A low bridge crosses the roof of a farm robot at each end, and this is its top member. It rests on two legs whose flat tops reach from 390 to 433 mm either side of the centreline, and from 56 mm ahead of the datum line across the roof to 44 mm behind it. One M6 screw comes up through each leg, 412 mm from the centreline and 20 mm ahead of the datum, and reaches 10.4 mm into the bar; nothing may show on top. The front bridge also carries a flexible light strip, 15 mm high, on its leading edge, which should be seen from ahead and somewhat from the sides. Otherwise it bears only its own weight at 3 g bumps, in sun and rain. 80 a year.

Strength decides nothing here: the bar weighs about 3.2 kg, and 3 g over 824 mm between screws is trivial. The blind threads set the thickness. They are 12.5 mm deep, with the drill running on to 15.5 mm at its full width and its point 1.5 mm further, so a 20 mm plate keeps 3 mm of unbroken metal above. The same 20 mm edge leaves a margin above and below the 15 mm strip.

I laser-cut the outline from 5052 aluminium plate, which stands weather well, and powder coat it black. A bent bar would need tooling for its curve.

The leading edge is an arc of about 1,015 mm radius that bows 97 mm forward in the middle. Near its ends the edge faces some 24° outward, so the strip throws light to the sides too. The bar is 63 mm deep in the middle and widens to 83 mm at the ends, where it covers the legs. Corners are rounded to 8 mm.

CAD program (FreeCAD, mm):

```python
"""Bridge bar."""

import math

import FreeCAD as App
import Part
from FreeCAD import Vector

SIDES = {-1: "right", 1: "left"}
PITCH = {4: 0.7, 5: 0.8, 6: 1, 8: 1.25, 10: 1.5, 12: 1.75, 16: 2, 20: 2.5}  # ISO coarse threads
BRIDGE_T = 20
BRIDGE_HALF = 433
BRIDGE_SCREW = (412, -20)
BRIDGE_TAP = 12.5
BRIDGE_FRONT, BRIDGE_BACK = (-135, -38), (-72, 45)  # y in the middle and at the ends
UP = Vector(0, 0, 1)


def rod(d, z0, z1):
    return Part.makeCylinder(d / 2, z1 - z0, Vector(0, 0, z0))


def tapped(d, depth):
    """A blind tapped hole from the origin downward, drilled three pitches deeper; the drill's point is not drawn."""
    return rod(d, -depth, 0).fuse(rod(d - PITCH[d], -depth - 3 * PITCH[d], -depth))


def bow_edge(ys, reach=BRIDGE_HALF):
    """An arc across the robot through y in the middle and y at the ends of the bridge."""
    radius = (BRIDGE_HALF**2 + (ys[1] - ys[0]) ** 2) / (2 * (ys[1] - ys[0]))
    return [Vector(x, ys[0] + radius - math.sqrt(radius**2 - x**2), 0) for x in (-reach, 0, reach)]


front, back = bow_edge(BRIDGE_FRONT), bow_edge(BRIDGE_BACK)
plan = Part.Wire([
    Part.Arc(*front).toShape(),
    Part.LineSegment(front[2], back[2]).toShape(),
    Part.Arc(*reversed(back)).toShape(),
    Part.LineSegment(back[0], front[0]).toShape(),
])
bar = Part.Face(plan).extrude(UP * BRIDGE_T)
corners = [e for e in bar.Edges if abs(e.BoundBox.ZLength - BRIDGE_T) < 0.01]
bar = bar.makeFillet(8, corners)

for hand in SIDES:
    place = App.Placement(
        Vector(hand * BRIDGE_SCREW[0], BRIDGE_SCREW[1], 0),
        App.Rotation(Vector(1, 0, 0), 180),
    )
    bar = bar.cut(tapped(6, BRIDGE_TAP).transformed(place.toMatrix()))

result = bar
Part.show(result)
```
